- Moving half of a coil actuator: it carries the magnet and pulls a pushrod, ±35°.
- Datum: the pivot's centre; z along the pivot, x away from the coil.
- Fixed cup: 9.2 across, its rim at x 1.1, with lugs 2.3 wide that end at z ±5.8.
- Two fixed 1 mm pins stand out of the lugs to z ±7.55.
- Coil bore: 6.1 across, along x, with its mouth at x 1.
- Magnet: 4 across and 4 long, centred on the pivot, its axis along y.
- Pushrod: 0.5 mm wire with a Z-bend along z, at x 6.2.
- Torque 0.3 mN m; pushrod force 0.05 N. Friction must be very low.
- It must stop itself a few degrees past full throw.
- Used from 5 to 35 °C; 100,000 a year.

The forces are tiny, so low friction and clearance shape this part. Nylon runs dry on steel pins, and one injection moulding can combine bearing, magnet holder, stop and lever.

It is a frame 14.6 mm tall and 2.3 mm thick that reaches round the cup. Its ends clear the lugs by 0.15 mm each, and their 1.2 mm holes run on the 1 mm pins with 0.2 mm of play.

A spoke 1.6 mm wide reaches back from the outer bar to a ring 5.2 mm across, which swings inside the 6.1 mm bore. The magnet is glued in the ring, with 0.04 mm for the glue.

Across the spoke lies a bar 5.3 mm wide, which meets the cup's rim at 39°, four past full throw. Beyond it a short arm, 0.8 mm thick, carries a 0.7 mm eye at 6.2 mm for the wire.

The mould parts in the middle plane, with slides for the pivot holes and the eye.

CAD program (CadQuery, mm):

```python
"""Aileron rocker."""

import math

import cadquery as cq

COIL_D = 8
CUP_D = 9.2
CUP_RIM = 1.1
LUG_Z = 5.8
PIN_D = 1
PIN_PLAY, END_PLAY, PIN_LEAD = 0.2, 0.3, 0.15
YOKE_T = 2.3
YOKE_Z = 7.3
ROCKER_BAR = (3.6, 4.7)
SPOKE_W = 1.6
MAGNET_D = 4
MAGNET_RING_D = 5.2
SPOKE_T = 1.2
OVERTRAVEL = 4  # a bar across the spoke meets the cup's rim so many degrees past the throw
GLUE_GAP = 0.04
ARM_R, ARM_T = 6.2, 0.8
ROD_HOLE = 0.7
ROCKER_THROW = 35


def pin_hole(d, floor, mouth):
    """A hole along z, with a lead-in at its mouth."""
    return (
        cq.Workplane("XZ")
        .polyline([(0, floor), (d / 2, floor), (d / 2, mouth - PIN_LEAD), (d / 2 + PIN_LEAD, mouth), (0, mouth)])
        .close()
        .revolve(360, (0, 0, 0), (0, 1, 0))
    )


def yoke(bar, throw):
    """The frame that swings round the cup, with the magnet's ring on its middle spoke."""
    inner = LUG_Z + END_PLAY / 2
    angle = math.radians(throw + OVERTRAVEL)
    rim_y = (CUP_D + COIL_D) / 4
    stop_x = CUP_RIM * math.cos(angle) + rim_y * math.sin(angle)
    stop_y = rim_y * math.cos(angle) - CUP_RIM * math.sin(angle)

    frame = (
        cq.Workplane("XY")
        .box(bar[1] + YOKE_T / 2, YOKE_T, 2 * YOKE_Z)
        .edges("|Y")
        .fillet(0.4)
        .translate(((bar[1] - YOKE_T / 2) / 2, 0, 0))
        .cut(cq.Workplane("XY").box(2 * bar[0], 2 * YOKE_T, 2 * inner))
    )
    spoke = (
        cq.Workplane("XY")
        .box(bar[1], SPOKE_T, SPOKE_W, centered=(False, True, True))
        .union(cq.Workplane("XZ").circle(MAGNET_RING_D / 2).extrude(SPOKE_T / 2, both=True))
        .cut(cq.Workplane("XZ").circle(MAGNET_D / 2 + GLUE_GAP / 2).extrude(SPOKE_T, both=True))
    )
    stop = (
        cq.Workplane("XY")
        .box(bar[1] - stop_x, 2 * stop_y, SPOKE_W, centered=(False, True, True))
        .translate((stop_x, 0, 0))
    )
    pin = pin_hole(PIN_D + PIN_PLAY, LUG_Z, YOKE_Z)
    return frame.union(spoke).union(stop).cut(pin).cut(pin.mirror("XY"))


arm = (
    cq.Workplane("XY")
    .center((ROCKER_BAR[1] + ARM_R) / 2, 0)
    .slot2D(ARM_R - ROCKER_BAR[1] + YOKE_T - 0.2, YOKE_T - 0.2)
    .extrude(ARM_T / 2, both=True)
    .cut(cq.Workplane("XY").center(ARM_R, 0).circle(ROD_HOLE / 2).extrude(ARM_T, both=True))
)

result = yoke(ROCKER_BAR, ROCKER_THROW).union(arm)
```
